This arm carries the front right motor of a folding quadcopter. Datum: motor axis at the arm's underside; x inboard along the arm, y tailward and square to it, z up, in mm. Open, the arm points 31° noseward of straight out.

- Motor: 13.6 base on z 7.2, three M1.6 screws on a 9 circle, one outboard. Its 18 bell spins from z 10.5 up.
- Hinge: fixed 3.0 steel sleeve at x 77.3, y 2.5, top leaning 2° toward the body's nose, which is 1.7° toward -y and 1.0° toward -x. Thrust disc at z 0; a 6 wide spring stack presses down at z 9.1 with 75 N. The arm folds 117.5° rearward.
- A sprung nose, 46° noseward of the inboard line when open, bears toward the hinge axis at radius 5.3. It should click at both ends.
- A cover with the landing leg closes the underside: 1.4 screws at x 13.5, 27.5 and 41.5; its 15.5 skirt pushes up at z 6.1. Its side tabs fill notches in both of the arm's walls, from x 20.5 to 39.5 and up to z 4.3.
- Three 0.7 wires run from motor to body past the sleeve.
- The body's opening over the arm's root ends at z 10.1.

Loads: thrust 0.8 N; landing 8.5 N up, 3 outboard. 100,000 yearly.

Landing governs: 8.5 N at 80 mm puts about 680 N mm into the hinge end, eleven times the thrust's 62.

The arm is an upside-down channel moulded in ABS, 9.6 mm wide and 11 high. The wires lie in a 5.6 mm slot between 2 mm walls, under a 1.5 mm roof. At the notches for the cover's tabs only the upper 6.7 mm of this section is left, with a modulus of about 35 mm³. Landing bends their inboard end with 8.5 N at 42.5 mm, about 360 N mm, which makes 10 MPa. The notches' 1 mm corners may double that, against the 40 MPa or so that ABS bears. Within 15 mm of the hinge the arm is only 9.1 mm high, with a 1.2 mm roof, to pass under the body's opening. Over the last 9 mm the slot narrows to about 3.7 mm, where the hub round the bore ends it, which leaves more plastic where the moment is greatest.

The motor sits on a 1.1 mm deck in a round pod. The leg's skirt pushes on that deck from below, so the cover's screws don't carry the landing. The pod's rim ends at 10.2 mm, 0.3 under the bell.

The eye is 11 mm across, with a 3.05 mm bore about 9 mm long. The bore leans 2° from the mould's pull, so it is drilled and reamed in a jig. A groove round it leads the wires past the sleeve. The eye's back is a cone with a 0.5 mm notch for each end of the travel.

CAD program (CadQuery, mm):

```python
"""Front right arm. The origin is the brief's, but x runs outboard and y noseward.

The functions build the left arm, whose y runs tailward; the last step mirrors it.
"""

import math
import cadquery as cq

WALL = 1.2
THIN = 1.1
DRAFT, RIB_DRAFT = 1, 0.6
GAP = 0.1
SMALL_PILOT = 1.1
SMALL_BOSS = 3.2
FRONT_MOTOR, FRONT_HEADING, FRONT_PIVOT = (86, -62, 28.6), -31, (21, -20, 27.2)
FRONT_LEAN, FRONT_FOLD = 2, 117.5
ARM_HALF, ARM_HIGH, POD_D, POD_HIGH, DECK = 4.8, 11, 18.2, 10.2, 7.2
ARM_SCREWS = (-13.5, -27.5, -41.5)
COVER_BOSS = 2.5
TAB_FROM, TAB_TO, TAB_HIGH = -39.5, -20.5, 4.3
FRONT_ROOT = [(15, 0), (19, 1.3), (19.8, 2.4), (22, 4)]  # top of the root about the hinge: radius, rise
FRONT_EYE, EYE_D = 10.5, 11  # top of the eye above the hinge's seat
CHANNEL, ARM_ROOF, WIRE_SLOT = 5.6, 1.5, 2.8
SLEEVE_D = 3
SLEEVE_PLAY = 0.05
DISC_FLANGE = 1.4
DISC_HEADING = 225  # of the left disc
WIRE_GROOVE, GROOVE_SWEEP = (3.1, 4.15), 150  # round the sleeve in the top of the eye: radii; degrees from the arm's heading
TRACK_R, TRACK_TOP, CLICK_RAKE = 5.3, 4.5, 12  # the cone on the back of the eye, on which the detent's nose slides along a line
LEAF_Z = (0, 4.3)
CLICK_ANGLE, CLICK_DEEP, CLICK_TIP, CLICK_FLANK = -30, 0.5, 0.8, 45
BELL_D = 18
MOUNT_R = 4.5
MOUNT_THREAD = 1.6


def tan(degrees):
    return math.tan(math.radians(degrees))


def polar(radius, degrees):
    return radius * math.cos(math.radians(degrees)), radius * math.sin(math.radians(degrees))


def outline(points, z, inset=0):
    """A closed wire through counterclockwise points at height z, drawn in by inset all round."""
    corners = [cq.Vector(x, y, z) for x, y in points]
    drawn = []
    for before, corner, after in zip(corners[-1:] + corners[:-1], corners, corners[1:] + corners[:1]):
        come, go = (corner - before).normalized(), (after - corner).normalized()
        inward = cq.Vector(-come.y - go.y, come.x + go.x, 0)
        drawn.append(corner + inward * (inset / (1 + come.dot(go))))
    return cq.Wire.makePolygon(drawn, close=True)


def pad(points, z0, z1, taper=DRAFT):
    """A block that has its outline at z0 and narrows toward z1."""
    return cq.Solid.makeLoft([outline(points, z0), outline(points, z1, abs(z1 - z0) * tan(taper))], True)


def pin(x, y, d, z0, z1, taper=RIB_DRAFT):
    """A round boss or core pin that has its diameter at z0 and narrows toward z1."""
    foot, high = cq.Plane((x, y, z0), (0.6, 0.8, 0), (0, 0, z1 - z0)), abs(z1 - z0)
    if taper:
        body = cq.Solid.makeCone(d / 2, d / 2 - high * tan(taper), high)
    else:
        body = cq.Solid.makeCylinder(d / 2, high)
    return body.moved(cq.Location(foot))


def turned(profile):
    """A profile of (radius, height), revolved about the hinge's axis."""
    return cq.Workplane("XZ").polyline(profile).close().revolve(360, (0, 0, 0), (0, 1, 0)).val().moved(arm_hinge())


def arm_hinge():
    """The hinge's seat, seen from the arm; its normal is the hinge's axis."""
    place = cq.Location(FRONT_MOTOR, (0, 0, 1), FRONT_HEADING)
    seat = cq.Plane(FRONT_PIVOT, (1, 0, 0), (0, -tan(FRONT_LEAN), 1))
    return place.inverse * cq.Location(seat)


def on_axis(height):
    """The point on the hinge's axis at a height above its seat."""
    return (arm_hinge() * cq.Location((0, 0, height))).toTuple()[0]


def tab_notch():
    return (
        cq.Workplane("XZ")
        .polyline([(TAB_FROM - 0.2, -2), (TAB_TO + 0.2, -2), (TAB_TO, TAB_HIGH), (TAB_FROM, TAB_HIGH)])
        .close()
        .extrude(30, both=True)
        .edges("|Y and >Z")
        .fillet(1)
    )


def eye_relief():
    """The room under the eye for the hinge disc's flange."""
    return pin(0, 0, EYE_D + 1.2, DISC_FLANGE, -4, -30).moved(arm_hinge())


def channel_plan():
    """The wires' channel. It narrows to a slot where the arm is bent most: at the root."""
    px, py = on_axis(TRACK_TOP)[:2]
    spine = [(-5, 0, CHANNEL), (px + 9, 0, CHANNEL), (px, py, WIRE_SLOT)]
    return [*((x, y + wide / 2) for x, y, wide in spine), *((x, y - wide / 2) for x, y, wide in spine[::-1])]


def click_wedge(angle):
    """The detent's nose, which points at the hinge's axis and is raked like the cone that it slides on."""
    foot, spread = LEAF_Z[0] - 1, 3.5 / tan(CLICK_FLANK)
    high = TRACK_TOP - foot
    nose = TRACK_R - CLICK_DEEP - high * tan(CLICK_RAKE)
    along, aside = polar(CLICK_TIP, CLICK_FLANK)
    touch = nose + CLICK_TIP - along
    back = nose - CLICK_TIP * (1 / math.cos(math.radians(CLICK_FLANK)) - 1) + 3.5
    section = (
        cq.Workplane("XY", origin=(0, 0, foot))
        .moveTo(back, spread)
        .lineTo(touch, aside)
        .threePointArc((nose, 0), (touch, -aside))
        .lineTo(back, -spread)
        .close()
        .val()
    )
    wedge = cq.Solid.extrudeLinear(cq.Face.makeFromWires(section), cq.Vector(tan(CLICK_RAKE) * high, 0, high))
    return wedge.rotate((0, 0, 0), (0, 0, 1), angle)


def click_track():
    """The room round the back of the eye: it leaves a cone about the hinge's axis, with a notch at each of the arm's stops."""
    back = pad([(-EYE_D, -EYE_D), (0, -EYE_D), (0, EYE_D), (-EYE_D, EYE_D)], TRACK_TOP, 0, -CLICK_RAKE)
    room = (
        cq.Workplane(obj=back)
        .rotate((0, 0, 0), (0, 0, 1), FRONT_HEADING)
        .cut(pin(0, 0, 2 * TRACK_R, TRACK_TOP, -1, CLICK_RAKE))
    )
    for turn in (0, FRONT_FOLD):
        wedge = click_wedge(DISC_HEADING + CLICK_ANGLE - turn)
        room = room.union(wedge.intersect(pin(0, 0, EYE_D + 1, 0, TRACK_TOP + 1, 0)))
    return room.val().moved(arm_hinge())


def groove_floor():
    """The middle of the floor of the wires' groove, level in the arm."""
    x, y, z = on_axis(FRONT_EYE - 1)
    return x, y, z - 4


def wire_groove():
    """From a window over the arm's channel round the sleeve, to the side of the eye that stays inside the fuselage."""
    (inner, outer), start = WIRE_GROOVE, -35
    ends = pad([polar(r, a) for r, a in ((1, 70), (9, start + 12), (12, 60), (12, 130), (9, GROOVE_SWEEP + 5))], 0, 8, -DRAFT)
    return (
        cq.Workplane("XZ")
        .polyline([(inner + GAP / 2, 0), (outer, 0), (outer + GAP, 8), (inner - GAP / 2, 8)])
        .close()
        .revolve(GROOVE_SWEEP - start + 15, (0, 0, 0), (0, 1, 0))
        .rotate((0, 0, 0), (0, 0, 1), start)
        .intersect(ends)
        .translate(groove_floor())
    )


def over_root():
    """What is cut from the top of an arm where it enters the fuselage."""
    return turned([(0, FRONT_EYE), *((r, FRONT_EYE + z) for r, z in FRONT_ROOT), (FRONT_ROOT[-1][0], 20), (0, 20)])


def arm_channel():
    x, y = groove_floor()[:2]
    hub = pin(x, y, 2 * WIRE_GROOVE[0] + 0.6, ARM_HIGH, -2)
    return pad(channel_plan(), -1, ARM_HIGH - ARM_ROOF, RIB_DRAFT).cut(
        pin(0, 0, POD_D + 4.4, ARM_HIGH + 1, DECK - THIN, 16),
        hub,
        over_root().moved(cq.Location((WALL / 2, 0, -WALL))),
    )


def arm_moulding():
    px, py = on_axis(TRACK_TOP)[:2]
    low, high = ARM_HALF + 2 * tan(DRAFT), ARM_HALF - ARM_HIGH * tan(DRAFT)
    inner = POD_D - 2 * WALL
    arm = (
        cq.Workplane("YZ", origin=(px, 0, 0))
        .polyline([(low, -2), (high, ARM_HIGH), (-high, ARM_HIGH), (-low, -2)])
        .close()
        .extrude(-px - 5)
        .edges("|X and >Z")
        .fillet(0.8)
    )
    # both sides run into the eye, which lies behind the arm's middle
    arm = arm.union(pad([(px, 0), (px + 11.5, 0), (px + 11.5, ARM_HALF - 0.3), (px + 1.4, py + EYE_D / 2 - 0.3)], 0, ARM_HIGH))
    arm = arm.cut(pad([(px - 1, -10), (px + 12, -10), (px + 12, -ARM_HALF - 0.7), (px - 1, py - EYE_D / 2 + 0.2)], -2, ARM_HIGH + 1, -DRAFT))
    underside = cq.Workplane("XY").box(150, 80, 50).translate((-35, 0, -25))
    arm = (
        arm.union(pin(0, 0, POD_D, 0, POD_HIGH, DRAFT))
        .cut(underside)
        .cut(pin(0, 0, BELL_D + 1.2, POD_HIGH, ARM_HIGH + 2, -45))
        .union(pin(px, py, EYE_D, -1, ARM_HIGH, DRAFT))
        .cut(over_root())
        .cut(eye_relief())
        .cut(click_track())
    )
    # channel for the wires, and the motor's deck
    arm = (
        arm.cut(arm_channel())
        .cut(pin(0, 0, inner, -1, DECK - THIN, DRAFT))
        .cut(pin(0, 0, inner - 0.2, DECK, ARM_HIGH, -DRAFT))
        .cut(tab_notch())
    )
    for x in ARM_SCREWS:
        arm = arm.union(pin(x, 0, SMALL_BOSS + 0.1, ARM_HIGH - 0.2, COVER_BOSS))
    for x in ARM_SCREWS:
        arm = arm.cut(pin(x, 0, SMALL_PILOT, COVER_BOSS, ARM_HIGH - 2.5, 0.3))
    mount = (
        cq.Workplane("XY", origin=(0, 0, DECK + 1))
        .circle(2.1)
        .polarArray(MOUNT_R, 0, 360, 3)
        .circle(MOUNT_THREAD / 2 + 0.1)
        .extrude(-3)
    )
    window = (
        cq.Workplane("XY", origin=(-MOUNT_R - 1, 0, DECK + 1))
        .rect(3.4, 3.2)
        .extrude(-3)
        .edges("|Z")
        .fillet(0.8)
    )
    return arm.cut(mount).cut(window).cut(wire_groove())


def make_front_left_arm():
    top, r = FRONT_EYE, (SLEEVE_D + SLEEVE_PLAY) / 2
    # the sleeve's bearing, drilled and reamed on its leaning axis, with a lead-in
    bearing = turned([(0, 0), (r + 0.3, 0), (r + 0.3, DISC_FLANGE), (r, DISC_FLANGE + 0.3), (r, top + 1), (0, top + 1)])
    return arm_moulding().cut(bearing)


result = make_front_left_arm().mirror("XZ")
```
